A 3 mm stainless propeller shaft leaves the hull of a small boat below the waterline, sloping down 12°, and turns at about 5,800 rpm. This part surrounds it, holds its two bushes and stores the grease that keeps fresh water out. Measure from its forward end. Nylon fittings bored 6.3 mm carry it from 9 to 21 mm and from 39 mm to its aft end at 100 mm, with adhesive in the gap. Each end receives a flanged bush with a body 5.15 mm across and 7 mm long. Fresh grease arrives from above, through a ring groove 4 mm wide in the forward fitting, centred at 15.3 mm. Forty are needed each year.

Drawn brass tube, 6 mm outside with a 0.5 mm wall, already has nearly all of the shape and doesn't rust in pond water. It leaves 0.15 mm all round for adhesive in the 6.3 mm fittings. The 5 mm bore leaves 1 mm round the shaft, so the space between the bushes holds π/4 × (5² − 3²) × 86 mm, about 1.1 ml of grease.

I saw it to 100 mm and ream both ends to 5.2 mm, 8 mm deep. That is 1 mm deeper than the bush's body, so surplus adhesive has somewhere to go and the flange still seats. The wall there is 0.4 mm, backed by the fitting at the aft end. One 2 mm hole goes through the upper wall only, 15.3 mm from the forward end, in the middle of the grease groove.

CAD program (build123d, mm):

```python
"""Stern tube. Grease between its bushes seals the shaft, and is topped up through the hole in its upper wall.

z runs aft from the tube's forward end, and -y points up. OILER_AT (the grease hole), JOINT_AT and TUBE_AT count aft from the motor's face.
"""

from build123d import *

UP = (Align.CENTER, Align.CENTER, Align.MIN)
DOWN = (Align.CENTER, Align.CENTER, Align.MAX)
OILER_AT = 44
OIL_HOLE_D = 2
JOINT_AT = 4
JOINT_L = 23
WASHER_T = 0.5
END_PLAY = 0.2
TUBE_D, TUBE_WALL, TUBE_L = 6, 0.5, 100
TUBE_SEAT_D = 5.2
TUBE_SEAT_L = 8
FLANGE_T = 1
TUBE_AT = JOINT_AT + JOINT_L + WASHER_T + END_PLAY + FLANGE_T


def facing(point, direction):
    """A place whose z axis points along direction."""
    return Plane(point, z_dir=direction).location


def tube(d, wall, length):
    with BuildPart() as part:
        with BuildSketch():
            Circle(d / 2)
            Circle(d / 2 - wall, mode=Mode.SUBTRACT)
        extrude(amount=length)
    return part.part


with BuildPart() as part:
    add(tube(TUBE_D, TUBE_WALL, TUBE_L))
    with Locations(Pos(0, 0, TUBE_L), Rot(180, 0, 0)):
        Cylinder(TUBE_SEAT_D / 2, TUBE_SEAT_L, align=DOWN, mode=Mode.SUBTRACT)
    with Locations(facing((0, 0, OILER_AT - TUBE_AT), (0, -1, 0))):
        Cylinder(OIL_HOLE_D / 2, TUBE_D, align=UP, mode=Mode.SUBTRACT)

result = part.part
```
